- A removable lid over the battery in the nose of a drone's slim side fuselage. It also carries the air-speed probe.
- Comes off between flights to charge or change the battery.
- Datum: rear edge of the opening, at seam height on the centreline.
- Opening: 76 mm wide at the rear, narrowing to a blunt nose 417 mm ahead. The deck behind it is 47 mm high.
- The lower shell has an upright lip 12 mm high, 1.9 mm inside the outer surface, from 12 to 375 mm ahead of the datum. A notch 3.2 mm wide cuts right through the lip 113 and 255 mm ahead, on both sides. Threaded M3 inserts lie behind the lip, 135 and 320 mm ahead of the datum on both sides, 6.5 mm above the seam.
- Battery with straps: 45 mm wide, up to 21 mm above the seam, from 107 to 265 mm ahead.
- Probe: 56 mm tall, on an M6 stud 12 mm long with a thin nut; upright on the centreline, 355 mm ahead.
- Airflow at 100 km/h, drizzle. 12 a year.

Only a light, smooth lid is asked for, with one firm point for the probe. Its double curvature rules out folded sheet, and 12 a year don't pay for a forming tool. It is sintered in PA12 and painted.

The shell is 1.4 mm thick and laps over the lower shell's lip with 0.5 mm of room, so it drops on easily and, along the lip, sheds rain outside the joint. The rear edge stands 0.3 mm off the deck behind.

The lip alone would leave both ends and its four notches open to rain. It starts 12 mm ahead of the datum, and nothing lies under the 0.3 mm gap at the rear. So a band 1.4 mm thick runs round the cover's edge, 0.5 mm outside the neighbours. It laps 12 mm over the deck behind and hangs 6 mm below the seam. Its gaps open aft and downwards, away from the airflow, and the cover still lifts straight off. The band adds about 15 g, and its 1.9 mm step about 0.1 N of drag. The deck behind goes on before this cover and comes off after it.

The lip also stops 42 mm short of the nose, where the air at 100 km/h presses with up to 470 Pa. That can lift water 48 mm, far more than the band's 6 mm, so the nose has a seal as well. A silicone sponge cord, 2 mm thick and about 125 mm long, is glued under the cover's edge, inside the band. It runs round the nose and 10 mm past the lip's front end on both sides. The edge there stands 1 mm above the lower shell, which squeezes the cord to half its thickness. The nose is pressed down while the front screws go in. The cord stays on the cover when it comes off.

Each of the four M3 screws bears on a flat pad 7 mm across and 2.1 mm thick, because a button head would sit on one edge of the curved skin.

A 56 mm probe would rock on a 1.4 mm skin. It stands on a boss 12 mm across and 7 mm deep, with a 6.2 mm hole. The boss rises 1 mm above the skin for a level seat, and leaves 5 mm of the stud for the thin nut.

The part in CadQuery (millimetres):

```python
"""Nose cover right. x points right, y forward and z up from the seam; the brief's datum lies at y = 265."""

import math
import cadquery as cq

WALL = 1.4
OUTER = ((-1000, 5, 12, 32), (-950, 16, 21, 40), (-900, 24, 27, 46), (-780, 29, 34, 57), (-600, 35, 44, 69), (-430, 40, 52, 79),
         (-150, 40, 52, 89), (130, 40, 52, 92), (270, 38, 47, 89), (450, 32, 39, 78), (600, 24, 33, 63), (682, 17, 28, 52))
FULL_TOP, NOSE, BLUNT = 2.8, 24, 0.2
BOW_JOINT = 265
SEAM_SCREW_Z = 6.5
NOSE_SCREWS = (585, 400)
CLEAR_29 = 3.3
PROBE_Y = 620
AERIAL_BOSS = 7
SEAT_T = 0.3 + WALL + 0.4
LIP_GAP = 0.5
REAR_LAP, SKIRT = 12, 6  # how far the band reaches over the deck behind, and below the seam
BAND_FRONT, BAND_TOP = 5, 2.5  # where it ends on the cover: ahead of the joint, and above the seam
SEAL_Y, SEAL_H = 630, 1  # from here to the nose the edge leaves this height for a 2 mm sponge cord
SIDES = (1, -1)


def block(x0, x1, y0, y1, z0, z1):
    return cq.Workplane("XY", origin=(x0, y0, z0)).box(x1 - x0, y1 - y0, z1 - z0, centered=False)


def blend(rows, at):
    """The sizes at one station, on curves through the rows that never overshoot them."""
    k = min(max(sum(r[0] <= at for r in rows) - 1, 0), len(rows) - 2)
    rates = [[(q - p) / (b[0] - a[0]) for p, q in zip(a[1:], b[1:])] for a, b in zip(rows, rows[1:])]
    slopes = [rates[0], *([2 * p * q / (p + q) if p * q > 0 else 0 for p, q in zip(a, b)] for a, b in zip(rates, rates[1:])), rates[-1]]
    h = rows[k + 1][0] - rows[k][0]
    t = (at - rows[k][0]) / h
    return [(1 + 2 * t) * (1 - t) ** 2 * a + t * (1 - t) ** 2 * h * p + t * t * (3 - 2 * t) * b + t * t * (t - 1) * h * q
            for a, b, p, q in zip(rows[k][1:], rows[k + 1][1:], slopes[k], slopes[k + 1])]


def unit_arch(full, count=16):
    """Evenly spaced points on half a superellipse, and their spacing."""
    turns = [k * math.pi / 800 for k in range(801)]
    fine = [(math.copysign(abs(math.cos(t)) ** (2 / full), math.cos(t)), abs(math.sin(t)) ** (2 / full)) for t in turns]
    run = [0]
    for a, b in zip(fine, fine[1:]):
        run.append(run[-1] + math.dist(a, b))
    points = []
    for k in range(1, count):
        s = run[-1] * k / count
        i = sum(r <= s for r in run) - 1
        points.append([p + (q - p) * (s - run[i]) / (run[i + 1] - run[i]) for p, q in zip(fine[i], fine[i + 1])])
    return [(1, 0), *points, (-1, 0)], run[-1] / count


ARCH_POINTS, ARCH_PITCH = unit_arch(FULL_TOP)


def arch(centre, wide, high):
    """Half a superellipse from centre + wide over centre + high to centre - wide."""
    return cq.Edge.makeSpline([centre + wide * u + high * v for u, v in ARCH_POINTS], tangents=[high * ARCH_PITCH, high * -ARCH_PITCH],
                              parameters=list(range(len(ARCH_POINTS))), scale=False)


def hull_sizes(y, inset=0.0):
    """Half width and height at y, that far inside the paint."""
    sizes, ahead = blend(OUTER, y), blend(OUTER, y + 1)
    w, top, _ = (s - inset * math.hypot(1, a - s) for s, a in zip(sizes, ahead))
    u = max(y - OUTER[-1][0] + NOSE, 0) / (NOSE - inset)
    shrink = math.sqrt(max(1 - u * u * (1 - BLUNT ** 2), 0))
    return w * shrink, top * shrink ** 0.6


def hull_width(y, z):
    w, top = hull_sizes(y)
    return w * max(1 - abs(z / top) ** FULL_TOP, 0) ** (1 / FULL_TOP)


def hull_section(y, inset=0.0, past=0.0):
    """The outline at y of the half above the seam, reaching past it."""
    w, top = hull_sizes(y, inset)
    over = arch(cq.Vector(0, y, 0), cq.Vector(w, 0, 0), cq.Vector(0, 0, top))
    back = [(-w, y, 0), *([(-w, y, -past), (w, y, -past)] if past else []), (w, y, 0)]
    return cq.Wire.assembleEdges([over, *(cq.Edge.makeLine(cq.Vector(*a), cq.Vector(*b)) for a, b in zip(back, back[1:]))])


def hull_body(y0, inset=0.0, past=0.0, count=24):
    """The solid from a station to the nose, where the sections close up."""
    y1 = OUTER[-1][0] - inset
    stations = [y1 - (y1 - y0) * (1 - k / count) ** 2 for k in range(count + 1)]
    return cq.Workplane(obj=cq.Solid.makeLoft([hull_section(y, inset, past) for y in stations]))


def seam_seats(stations, z=SEAM_SCREW_Z):
    """Where the heads of the screws along the seam bear, z pointing out of the side."""
    seats = []
    for y in stations:
        x, slope = hull_width(y, z), hull_width(y + 0.5, z) - hull_width(y - 0.5, z)
        seats += [cq.Workplane(cq.Plane(origin=(s * x, y, z), xDir=(0, 0, 1), normal=(s, -slope, 0))).workplane(offset=0.3) for s in SIDES]
    return seats


def seam_pads(body, stations, z=SEAM_SCREW_Z, thick=SEAT_T):
    """A flat pad through the deck under each screw's head."""
    for seat in seam_seats(stations, z):
        body = body.union(seat.circle(7 / 2).extrude(-thick, combine=False))
        body = body.cut(seat.workplane(offset=-4).circle(CLEAR_29 / 2).extrude(5, combine=False))
    return body


def neighbours_room():
    """The deck behind and the lower shell's edge with room round them, and the seal's room at the nose."""
    room = hull_body(BOW_JOINT - REAR_LAP - 1, -LIP_GAP, SKIRT + 1)
    return room.cut(block(-60, 60, BOW_JOINT + 0.3, SEAL_Y, 0, 80)).cut(block(-60, 60, SEAL_Y - 10, 700, SEAL_H, 80))


PROBE_Z = hull_sizes(PROBE_Y)[1] + 1
probe = True

cover = (
    hull_body(BOW_JOINT - REAR_LAP, -LIP_GAP - WALL, SKIRT)  # the band that keeps rain out, still solid
    .cut(block(-60, 60, BOW_JOINT + BAND_FRONT, 700, BAND_TOP, 80))
    .union(hull_body(BOW_JOINT + 0.3))
    .cut(hull_body(BOW_JOINT + 0.3 - 1, WALL, 1))
    .cut(neighbours_room())
)
cover = seam_pads(cover, NOSE_SCREWS)
if probe:
    cover = cover.union(cq.Workplane("XY", origin=(0, PROBE_Y, PROBE_Z)).circle(12 / 2).extrude(-AERIAL_BOSS))
    cover = cover.cut(cq.Workplane("XY", origin=(0, PROBE_Y, 0)).circle(6.2 / 2).extrude(50))

result = cover
```
